A building kit for schools has small wheels that hang as weights on a pulley tower and can roll under pupils' own light builds. This part carries the tyre and turns on a fixed stud. Heights are from the face of the block that holds the stud.
- Stud: acetal, 7.0 mm across at 3.9 mm, tapering to 6.87 mm at 11.15 mm. A collar 9.8 mm across ends at 4.15 mm. Two sprung barbs, 8 mm across, catch from 11.15 mm up, and the stud ends at 13 mm.
- The hub is pushed over the barbs once and then turns freely.
- Tyre: soft, 9 mm wide, with a 28.1 mm bore. It is stretched on from the outer side and must not creep towards the block.
- Loads: its own weight and the tyre's, and a pupil's hand.
- Output: 44,000 a year.

I draw a dish: a drum for the tyre, a thin floor, and a boss for the stud. ABS runs well enough on acetal at hand speed, and the shape needs only a simple mould, parted under the flange.

The drum is 29 mm across and drafts to 28.8 mm, so the tyre is stretched by 0.7 to 0.9 mm along its whole width. A flange 31 mm across and 1.2 mm thick stops it on the block's side.

The bore tapers with the stud, from 7.35 to 7.23 mm, and keeps about 0.36 mm of play at both ends. A lead-in at its mouth helps it over the barbs. The boss ends at 4.3 and 11 mm, which leaves 0.15 mm to the collar and 0.15 mm to the barbs.

The floor is 1.8 mm thick. The hollow above it gives the barbs room, and the stud's end stays 1.5 mm inside the rim.

The part in FreeCAD (millimetres):

```python
"""Wheel hub."""

import math

import FreeCAD as App
import Part
from FreeCAD import Vector

LEAST_DRAFT = 0.6
RUN, FLOAT = 0.15, 0.3  # a side in a running fit; depth of the bore's lead-in
WALL = 1.8
HUB_FOOT = 5.5
HUB_D = 29
HUB_FLANGE = (31, 1.2)
TYRE_WIDTH = 9
HUB_BOSS = 9.8
HUB_TOP = 11
STUD_D = 7


def lean(depth, angle):
    return depth * math.tan(math.radians(angle))


def post(d, z, height, angle=LEAST_DRAFT):
    """A drafted round post or hole, d across at z; a negative height goes down."""
    axis = Vector(0, 0, 1 if height > 0 else -1)
    height = abs(height)
    return Part.makeCone(d / 2, d / 2 - lean(height, angle), height, Vector(0, 0, z), axis)


def mouth(d, z, depth):
    """The lead-in of a round hole, d across at z and widening downward."""
    return Part.makeCone(d / 2, d / 2 + depth, depth, Vector(0, 0, z), Vector(0, 0, -1))


HUB_UNDER = HUB_FOOT - HUB_FLANGE[1]


def make_wheel_hub():
    """A dished rim with a flange; its boss turns on the stud."""
    floor = HUB_UNDER + WALL
    hub = Part.makeCylinder(HUB_FLANGE[0] / 2, HUB_FLANGE[1], Vector(0, 0, HUB_UNDER))
    hub = hub.fuse(post(HUB_D, HUB_FOOT, TYRE_WIDTH))
    rim_top = HUB_FOOT + TYRE_WIDTH
    hub = hub.cut(post(HUB_D - 2 * WALL, rim_top, floor - rim_top))
    hub = hub.fuse(post(HUB_BOSS, floor, HUB_TOP - floor)).removeSplitter()
    hub = hub.cut(post(STUD_D + 2 * RUN + 0.05, HUB_UNDER, HUB_TOP - HUB_UNDER, 0.5))
    hub = hub.cut(mouth(STUD_D + 2 * RUN, HUB_UNDER + FLOAT, FLOAT))
    return hub.removeSplitter()


result = make_wheel_hub()
Part.show(result)
```
